- Stiffens the folded base of a bench scale beside its load cell; two per scale, 4,000 a year.
- It lies on a 2.5 mm steel floor, centred 37 mm from the cell's axis, and is welded to it.
- End walls: inner faces 383 mm apart, with a 2.5 mm inside bend radius at the floor. It joins both.
- Inner side: plates 48 mm wide, centred on the cell's axis, are welded to it. Outer side: drain openings begin 56 mm from the axis.
- Height available above the floor: 30 mm.
- It must cover two M6 clinch nuts on its centre line, 11 mm across and 4 mm high, whose screws reach 6 mm above the floor.
- Worst bending moment: 95 N·m, with 45 kg at one end of the platform. Assume one beam takes it all.
- Wet, with detergents.

A flat strip would need a lot of metal for 95 N·m, so I use the floor as the fourth side of a box. A channel 26 mm wide and 19.5 mm high, folded from 2.5 mm 304 and placed open side down, makes a beam 22 mm high. Its section modulus is (26 x 22³ - 21 x 17³) / 12 / 11 = 1,316 mm³, which gives 72 MPa against a yield of 210 MPa.

The 26 mm width puts the inner flank exactly against the 48 mm plates and leaves 6 mm of floor before the drains. Inside, 21 x 17 mm clears the nuts and their screws.

The length is 382 mm, so each end has a 0.5 mm gap for the weld. The flange corners at the floor are cut back by 4 mm: they clear the end walls' bends and vent the closed beam.

The model, in FreeCAD:

```python
"""Channel, drawn upside down: its web lies at z = 0, and its open side, which goes on the floor, faces up."""

import FreeCAD as App
import Part
from FreeCAD import Vector

THICK = 2.5
LOWER_D = 388
RIM_H = 22
CHANNEL_W = 26
CHANNEL_PLAY = 0.5
CHANNEL_VENT = 4
CHANNEL_H = RIM_H - THICK
LOWER_CHANNEL_L = LOWER_D - 2 * (THICK + CHANNEL_PLAY)

length = LOWER_CHANNEL_L


def rounded_box(width, height, z, radius):
    """Box along Y, centred on X and Y, with its two long bottom edges rounded."""
    box = Part.makeBox(width, length, height, Vector(-width / 2, -length / 2, z))
    edges = [
        e for e in box.Edges
        if e.BoundBox.YLength > length / 2 and e.BoundBox.ZMax < z + 0.01
    ]
    return box.makeFillet(radius, edges)


inside = rounded_box(CHANNEL_W - 2 * THICK, CHANNEL_H - THICK, THICK, THICK)

beam = rounded_box(CHANNEL_W, CHANNEL_H, 0, 2 * THICK).cut(inside).removeSplitter()

# top corners at the ends of both walls
vent_edges = [
    e for e in beam.Edges
    if e.BoundBox.YLength < 0.01 and e.BoundBox.ZMin > CHANNEL_H - 0.01
]
beam = beam.makeChamfer(CHANNEL_VENT, vent_edges)

result = beam
Part.show(result)
```
